Spacer for one row of balls in the main bearing of a robot reducer. Heights are from the plane of the ball centres.

- 34 balls of 9.5 mm, evenly on a 130 mm circle. They must stay in the cage when it is handled on its own, and go in from outside.
- Room on the gear side: between 120.4 and 130 mm diameter, up to 7 mm from the plane.
- Room on the other side: between 128 and 139.6 mm diameter, up to 7 mm.
- It turns at about 7 rpm in grease, at up to 60 °C, and only keeps the balls apart.
- The second row is the mirror image of the first.
- 12,000 a year.

The free space lies inside the ball circle on one side and outside it on the other, so the cage is a cone. With the ends of the bars, its small rim measures 122 to 127.2 mm and its large one 132.8 to 138 mm; it is 12.6 mm high. Turned over, the same piece serves the second row.

It is moulded in PA6-GF30, which gives enough for the balls to snap in. Pockets are 9.8 mm with a mouth of about 9.2 mm, so each bar yields 0.15 mm as a ball passes.

Round pockets would normally need 34 slides. Here the two mould halves meet on a 15 degree cone through the ball centres. Each pocket opens upward outside that cone and downward inside it, with 1 degree of draft, so the mould simply opens along the axis.

The model, in FreeCAD:

```python
"""Ball cage. The ball centres lie at z = 0 and the small rim above. Each pocket opens upward outside the ball circle and downward inside it, so that two mould halves form it."""

from math import cos, radians, sin, tan
import FreeCAD as App
import Part
from FreeCAD import Vector

BALL_COUNT = 34
BALL_CIRCLE_D = 130
CAGE_HEIGHT = 12.6
CAGE_DEPTH = 8  # radially, over both rims
CAGE_RIM_LAND = 1  # on the large rim, for the gate
CAGE_WAIST = 3.5  # leaves the pockets a mouth of 9.2 for the balls to snap through
CAGE_KNEE = 1  # where the bars begin to thin, from the ball centres
CAGE_BAR_TIP = 0.3
CAGE_CONE = 15
POCKET_D = 9.8
POCKET_DRAFT = 1

ORIGIN, X_AXIS, Z_AXIS = Vector(0, 0, 0), Vector(1, 0, 0), Vector(0, 0, 1)


def polar(radius, angle):
    return Vector(radius * cos(radians(angle)), 0, radius * sin(radians(angle)))


pitch, half = BALL_CIRCLE_D / 2, CAGE_HEIGHT / 2
lean = half * tan(radians(CAGE_CONE))

tangent = polar(POCKET_D / 2, -POCKET_DRAFT)
bottom = Vector(0, 0, -POCKET_D / 2)
sides = Part.makePolygon([
    tangent,
    tangent + Vector(CAGE_HEIGHT * tan(radians(POCKET_DRAFT)), 0, CAGE_HEIGHT),
    Vector(0, 0, tangent.z + CAGE_HEIGHT),
    bottom,
])
arc = Part.Arc(bottom, polar(POCKET_D / 2, -45), tangent).toShape()
pocket = Part.Face(Part.Wire(sides.Edges + [arc])).revolve(ORIGIN, Z_AXIS, 360)

# The cone between the bars' halves parts the upward pockets from the downward ones; its seam lies away from the pocket
core = Part.makeCone(pitch + 2 * lean, pitch - 2 * lean, 2 * CAGE_HEIGHT, Vector(0, 0, -CAGE_HEIGHT))
core = core.rotated(ORIGIN, Z_AXIS, 180)
upward = pocket.rotated(ORIGIN, Z_AXIS, 180).translated(Vector(pitch, 0, 0)).cut(core)
downward = pocket.rotated(ORIGIN, X_AXIS, 180).translated(Vector(pitch, 0, 0)).common(core)
opening = upward.fuse(downward)

profile = [
    (pitch + lean - CAGE_BAR_TIP, -half),
    (pitch + CAGE_DEPTH / 2, -half),
    (pitch + CAGE_DEPTH / 2 - CAGE_RIM_LAND * tan(radians(POCKET_DRAFT)), CAGE_RIM_LAND - half),
    (pitch + CAGE_WAIST / 2, CAGE_KNEE),
    (pitch - lean + CAGE_BAR_TIP, half),
    (pitch - CAGE_DEPTH / 2, half),
    (pitch - CAGE_WAIST / 2, -CAGE_KNEE),
]
points = [Vector(x, 0, z) for x, z in profile]
cage = Part.Face(Part.makePolygon(points + points[:1])).revolve(ORIGIN, Z_AXIS, 360)
cage = cage.cut([opening.rotated(ORIGIN, Z_AXIS, i * 360 / BALL_COUNT) for i in range(BALL_COUNT)])

result = cage
Part.show(result)
```
